This part joins two legs of a serving robot's mast to the chassis. Take the middle of its seat on the deck as datum: M8 screws go down into threaded posts 135 mm to the left and right, and steel tubes, 20 mm square with a 1.5 mm wall and closed at the top, rise from points 100 mm to either side, leaning inward. The deck ends 160 mm out along this line and 25 mm beyond it across. A push on the robot's shoulder, together with loaded trays, lifts one screw with about 225 N. It works indoors, and 600 a year are needed.

Since the tubes are steel, welding them to a steel foot is the shortest joint. I laser-cut a flat bar, 304 x 36 x 5 mm with 8 mm corners, which stays inside the deck's edges. It is coated after welding, with the mast.

Screw and tube are 35 mm apart, so the foot bends between them. At the weakest section, through a vent hole, 225 x 35 / 121 = 65 MPa, even without counting the tube's help. The same gap leaves room for the weld and for the screw's head.

The screw holes are 9 mm, which lets the welded mast find its place on the posts. Under each tube a 7 mm hole vents the closed space while it is welded.

CAD program (CadQuery, mm):

```python
"""Mast foot."""

import cadquery as cq

UPPER_PILLAR_AT = (135, 115)
FOOT_BAR = (304, 36, 5)
UPRIGHT_FOOT_X = 100
VENT_D = 7

result = (
    cq.Workplane("XY")
    .box(*FOOT_BAR, centered=(True, True, False))
    .edges("|Z")
    .fillet(8)
    .cut(
        cq.Workplane("XY")
        .pushPoints([(UPPER_PILLAR_AT[0], 0), (-UPPER_PILLAR_AT[0], 0)])
        .circle(4.5)
        .extrude(FOOT_BAR[2])
    )
    .cut(
        cq.Workplane("XY")
        .pushPoints([(UPRIGHT_FOOT_X, 0), (-UPRIGHT_FOOT_X, 0)])
        .circle(VENT_D / 2)  # vents for welding
        .extrude(FOOT_BAR[2])
    )
)
```
